The rear bearing of a servomotor, a 6206 with a 62 outer ring, sits in a pocket in an aluminium wall. Its front edge stands 0.15 proud of the wall. This part keeps it there against 300 N of forward thrust from the shaft.

From the shaft axis: the wall has three 4.5 holes on a radius of 38, at 90, 210 and 330°, open to a tool from behind. The bearing's outer ring has a flat from about 52.4 to 60 in diameter; inside that come the seal and the turning inner ring, with a 42 mm shim in front. A brake's back lies 9 in front of the bearing's edge, and its mounting pads begin at 88.8 diameter. It's warm in there, about 100 °C, and dry. Quantity: 6,000 a year.

There is only 9 between bearing and brake. A plate of 4 with M4 heads of another 4 on top would leave just 1, and the brake would hide the screws. I tap the plate itself and bring the screws through the wall from behind, which leaves 5 clear.

It is S355, stamped, then drilled and tapped in a jig, and zinc plated. Four millimetres gives an M4 nearly six turns of thread.

The 53 bore bears on the outer ring only and stays clear of seal and shim. Three ears, 11 wide, reach out to 43.5 and stop short of the brake's pads at 44.4.

At 1 N m each screw pulls about 1,250 N, so the three together far exceed the 300 N thrust. Where an ear joins the ring, 3 from the screw, this bends it at 1,250 × 3 / 29 = 130 MPa.

The part in build123d (millimetres):

```python
"""Retainer."""

import math
from build123d import *

RETAINER_R = 38
RETAINER_ANGLES = (90, 210, 330)
RETAINER_T, RETAINER_D, RETAINER_BORE, RETAINER_EAR, RETAINER_THREAD = 4, 70, 53, 11, 4


def polar(r, angle):
    return r * math.cos(math.radians(angle)), r * math.sin(math.radians(angle))


RETAINER_HOLES = [polar(RETAINER_R, a) for a in RETAINER_ANGLES]

with BuildPart() as retainer:
    with BuildSketch() as plate:
        Circle(RETAINER_D / 2)
        for angle in RETAINER_ANGLES:
            with Locations(Location(polar(RETAINER_R / 2, angle), angle)):
                SlotCenterToCenter(RETAINER_R, RETAINER_EAR)
        fillet(plate.vertices().filter_by(lambda v: abs(math.hypot(v.X, v.Y) - RETAINER_D / 2) < 0.01), 3)
        Circle(RETAINER_BORE / 2, mode=Mode.SUBTRACT)
        with Locations(RETAINER_HOLES):
            Circle(RETAINER_THREAD / 2, mode=Mode.SUBTRACT)
    extrude(amount=RETAINER_T)

result = retainer.part
```
